At the back of a monitor, mains inlet and signal cable need a firm, earthed mounting that takes a 60 N tug on the cable. Seen from behind, with x from the middle, heights from the chassis bosses and depths forward from the case's rear wall, the wall's openings are centred 18.5 up. The snap-in inlet is at x -50 and needs a 27.5 by 20 mm cut-out in 1 mm sheet. The cable's bushing is at x 45 and needs a 12.7 mm hole with flats 11.4 apart. An M4 screw through the wall comes in at x 0. Two bosses for 2.9 mm tapping screws stand at x ±60, 47 deep, and the circuit board begins at 55. Two earth leads with M4 ring terminals end here. Quantity: 150,000 a year.

Inlet and bushing both snap into 1 mm sheet, and earth needs metal, so the bracket is 1 mm galvanised steel. It is bent once into an L, 160 mm wide, with an upright of 35 mm and a foot of 53 mm that stops 2 mm short of the board.

The tug acts 18.5 mm above the foot. If the half of the foot on the cable's side took it all, the stress across its earth hole would be 60 × 18.5 / (75 × 1² / 6) = 89 MPa, still within mild steel. The M4 screw through the case's wall shares the load.

That screw and the two earth screws go into clinch nuts pressed into 5.4 mm holes, because 1 mm of sheet holds too little thread. The earth screws sit 28 mm deep on the foot, at x ±20, and fix nothing else, so the bond can't be loosened by other work. A progressive die pierces the holes, bends the upright and cuts the part off.

CAD program (FreeCAD, mm):

```python
"""Cable bracket. x is as seen from behind; y points forward from the upright's outer face.

The constants give places in the whole monitor, where x runs the other way and y rearward.
"""

import math

import FreeCAD as App
import Part
from FreeCAD import Vector

WALL = 3
BELLY_END = 403
CONTROL_Z, SHAFT_H = 69, 10
BOARD_Z = CONTROL_Z + SHAFT_H
CLINCH = {3: (4.2, 6.3, 1.5), 4: (5.4, 7.9, 2)}  # self-clinching nuts: hole, outside, height
BRACKET, BRACKET_T = (160, 53, 35), 1
BRACKET_Y = BELLY_END - WALL
BRACKET_SCREWS = [(-60, 353), (60, 353)]
EARTH_X = (20, -20)
EARTH_Y = 372
PORT_Z, INLET_X, CABLE_X = 97.5, 50, -45
INLET_CUT, BUSH_HOLE = (27.5, 20), (12.7, 11.4)  # IEC 60320 C14; strain relief bushing
SHEET_HOLE = 3.6


def angle(width, foot, height, t):
    """An L of sheet along x: the foot lies on z = 0 from y = 0, the upright stands at y = 0."""

    def point(y, z):
        return Vector(-width / 2, y, z)

    s = math.sqrt(0.5)
    outer = 2 * t - 2 * t * s
    inner = 2 * t - t * s
    profile = [
        Part.LineSegment(point(foot, 0), point(2 * t, 0)),
        Part.Arc(point(2 * t, 0), point(outer, outer), point(0, 2 * t)),
        Part.LineSegment(point(0, 2 * t), point(0, height)),
        Part.LineSegment(point(0, height), point(t, height)),
        Part.LineSegment(point(t, height), point(t, 2 * t)),
        Part.Arc(point(t, 2 * t), point(inner, inner), point(2 * t, t)),
        Part.LineSegment(point(2 * t, t), point(foot, t)),
        Part.LineSegment(point(foot, t), point(foot, 0)),
    ]
    wire = Part.Wire([curve.toShape() for curve in profile])
    return Part.Face(wire).extrude(Vector(width, 0, 0))


t, z = BRACKET_T, PORT_Z - BOARD_Z

cuts = [
    Part.makeCylinder(SHEET_HOLE / 2, t, Vector(-x, BRACKET_Y - y, 0))
    for x, y in BRACKET_SCREWS
]
cuts += [
    Part.makeCylinder(CLINCH[4][0] / 2, t, Vector(-x, BRACKET_Y - EARTH_Y, 0))
    for x in EARTH_X
]
cuts.append(Part.makeCylinder(CLINCH[4][0] / 2, t, Vector(0, 0, z), Vector(0, 1, 0)))

inlet_w, inlet_h = INLET_CUT
inlet = Part.makeBox(inlet_w, t, inlet_h, Vector(-INLET_X - inlet_w / 2, 0, z - inlet_h / 2))
corners = [e for e in inlet.Edges if abs(e.tangentAt(e.FirstParameter).y) > 0.5]
cuts.append(inlet.makeFillet(1, corners))

r, h = BUSH_HOLE[0] / 2, BUSH_HOLE[1] / 2
c = math.sqrt(r**2 - h**2)
bush = [
    Part.LineSegment(Vector(-c, 0, -h), Vector(c, 0, -h)),
    Part.Arc(Vector(c, 0, -h), Vector(r, 0, 0), Vector(c, 0, h)),
    Part.LineSegment(Vector(c, 0, h), Vector(-c, 0, h)),
    Part.Arc(Vector(-c, 0, h), Vector(-r, 0, 0), Vector(-c, 0, -h)),
]
bush_hole = Part.Face(Part.Wire([curve.toShape() for curve in bush])).extrude(Vector(0, t, 0))
bush_hole.translate(Vector(-CABLE_X, 0, z))
cuts.append(bush_hole)

result = angle(*BRACKET, t).cut(cuts)
Part.show(result)
```
